Design the cover that closes the back of a gimbal motor and carries its angle sensor's board. The housing's rear face is zero; plus is inward.

- Housing: 42 mm bore; six M2.5 threads on 55 mm from 90°, for screws with heads 3.8 x 2.2 mm.
- Customer's plate: against the housing, with a 62 mm hole that this cover must centre.
- Board: 30 mm disc, cut off at y -9, rear face at 0.5 mm; three M2 countersunk screws on 24.5 mm from 90°.
- The board's sockets need access from outside. They lie within x -8.7 to 5, y ±7.1, and x 5 to 10.2, y ±4.5 mm; the strip from x -8.7 to -7.1, y ±2.1 mm, is free of them.
- A nylon anchor, 41.6 mm across, lies at 2.0 mm, with 0.2 mm of play; its lead clamp reaches to -1.1 mm.
- Twelve fixed leads leave at x 0, y -15.2, through a grommet for a 6.5 mm hole in a 1.5 mm wall, lips 9 mm across.

Dry use, to 80 °C; 800 a year.

This one disc has to centre the plate, so its rim is 61.96 mm across. A rim of 62 mm leaves no play in the plate's 62 mm hole, and the plate may not go on. The rim is toleranced f7 on 62 mm, which is 61.94 to 61.97 mm when finished. The disc is 4 mm high. I turn it from 6061 bar and mill the rest; the shape needs no tool of its own.

A 41.96 mm spigot centres it in the housing and ends at 1.8 mm, which leaves the anchor its 0.2 mm. Inside, a 39.6 mm room is milled down to a 2.5 mm wall, which clears the clamp by 0.4 mm. Three 4 mm posts are left standing in it, and they hold the board at 0.5 mm.

The window follows the sockets in steps, so more wall remains than with one rectangle. Six notches, 6 mm wide and open at the rim, sink the screw heads; they reach 3.2 mm back and stay clear of the 4 mm face. Only 1 mm of metal lies under each head, enough for a cover that carries no motor load. The grommet's outer lip lies flush in a 1 mm counterbore.

The model, in build123d:

```python
"""Rear cover."""

import math
from build123d import *

CLEAR = {2: 2.2, 2.5: 2.7, 3: 3.4}
SINK_D = {2: 4.68, 3: 6.92}  # ISO 10642 heads, let in by 0.1
EDGE = 0.2
SLIP = 0.04
BEVEL = 2
PILOT_D = 42
WALL = 2.5
SMALL_M = 2.5
BOSS_D = 62  # hole of the customer's plate; the rim is smaller by SLIP, and f7 when finished
CAP_H, CAP_FACE_D, CAP_ROOM_D, CAP_SPIGOT = 4, 51, 39.6, 1.8
CAP_SCREWS, CAP_PCD, CAP_NOTCH_W, CAP_NOTCH_FLOOR = 6, 55, 6, -1
WINDOW_R = 0.8  # the stepped window for the encoder's plugs
WINDOW_HALF = [(-7.1, 2.1), (-8.7, 2.1), (-8.7, 7.1), (5, 7.1), (5, 4.5), (10.2, 4.5)]
WINDOW = WINDOW_HALF + [(x, -y) for x, y in reversed(WINDOW_HALF)]
BOARD_SCREWS, BOARD_PCD, BOARD_M, POST_D = 3, 24.5, 2, 4
BOARD_Z = 0.5
EXIT_R = 15.2  # grommet of the slip ring's fixed leads
GROMMET_HOLE = 6.5
GROMMET_LIP = 1
GROMMET_SEAT = 9.5


def polar(r, angle):
    return r * math.cos(math.radians(angle)), r * math.sin(math.radians(angle))


def circle_of(diameter, count, start=0):
    return [polar(diameter / 2, start + 360 * k / count) for k in range(count)]


CAP_HOLES = circle_of(CAP_PCD, CAP_SCREWS, 90)
BOARD_HOLES = circle_of(BOARD_PCD, BOARD_SCREWS, 90)
EXIT_HOLE = (0, -EXIT_R)


def chamfered(corners):
    """The corners of a closed section, with each chamfer opened into its two ends."""
    points = []
    for k, (d, z, *size) in enumerate(corners):
        for other in (corners[k - 1], corners[(k + 1) % len(corners)]) if size else ():
            part = size[0] / math.hypot((other[0] - d) / 2, other[1] - z)
            points.append((d + (other[0] - d) * part, z + (other[1] - z) * part))
        points += [] if size else [(d, z)]
    return points


def section(corners):
    with BuildSketch(Plane.XZ) as sketch:
        Polygon(*[(d / 2, z) for d, z in chamfered(corners)], align=None)
    return sketch.sketch


def from_front(z):
    return Plane.XY.offset(z).location


def from_rear(z):
    return Pos(0, 0, z) * Rot(180, 0, 0)


def at(holes, face):
    return [Pos(x, y) * face for x, y in holes]


def open_notches(pcd, count, width, start=0):
    """Counterbores that open toward the rim."""
    with BuildSketch() as notches:
        with PolarLocations(pcd / 2 + width / 2, count, start):
            SlotCenterToCenter(width, width)
    return notches.sketch


def socket_window():
    with BuildSketch() as window:
        Polygon(*reversed(WINDOW), align=None)
        fillet(window.vertices(), WINDOW_R - 0.01)
    return window.sketch


REAR_COVER = [(0, -CAP_H), (CAP_FACE_D, -CAP_H), (BOSS_D - SLIP, BEVEL - CAP_H), (BOSS_D - SLIP, 0, EDGE), (PILOT_D - SLIP, 0), (PILOT_D - SLIP, CAP_SPIGOT, 0.3),
              (CAP_ROOM_D, CAP_SPIGOT, EDGE), (CAP_ROOM_D, BOARD_Z), (0, BOARD_Z)]

with BuildPart() as cover:
    revolve(section(REAR_COVER), Axis.Z)
    with BuildSketch(Plane.XY.offset(WALL - CAP_H)):
        Circle(CAP_ROOM_D / 2)
        with Locations(BOARD_HOLES):
            Circle(POST_D / 2, mode=Mode.SUBTRACT)
    extrude(amount=CAP_H, mode=Mode.SUBTRACT)
    extrude(from_front(-CAP_H) * socket_window(), CAP_H + BOARD_Z, dir=(0, 0, 1), mode=Mode.SUBTRACT)
    chamfer(cover.faces().sort_by(Axis.Z)[0].inner_wires()[0].edges(), EDGE)
    extrude(from_front(CAP_NOTCH_FLOOR) * open_notches(CAP_PCD, CAP_SCREWS, CAP_NOTCH_W, 90), CAP_H, dir=(0, 0, -1), mode=Mode.SUBTRACT)
    with Locations(CAP_HOLES):
        Hole(CLEAR[SMALL_M] / 2, CAP_H)
    with Locations(at(BOARD_HOLES, from_rear(-CAP_H))):
        CounterSinkHole(CLEAR[BOARD_M] / 2, SINK_D[BOARD_M] / 2, CAP_H + BOARD_Z, 90)
    with Locations(at([EXIT_HOLE], from_rear(-CAP_H))):
        CounterBoreHole(GROMMET_HOLE / 2, GROMMET_SEAT / 2, GROMMET_LIP, CAP_H)

result = cover.part
```
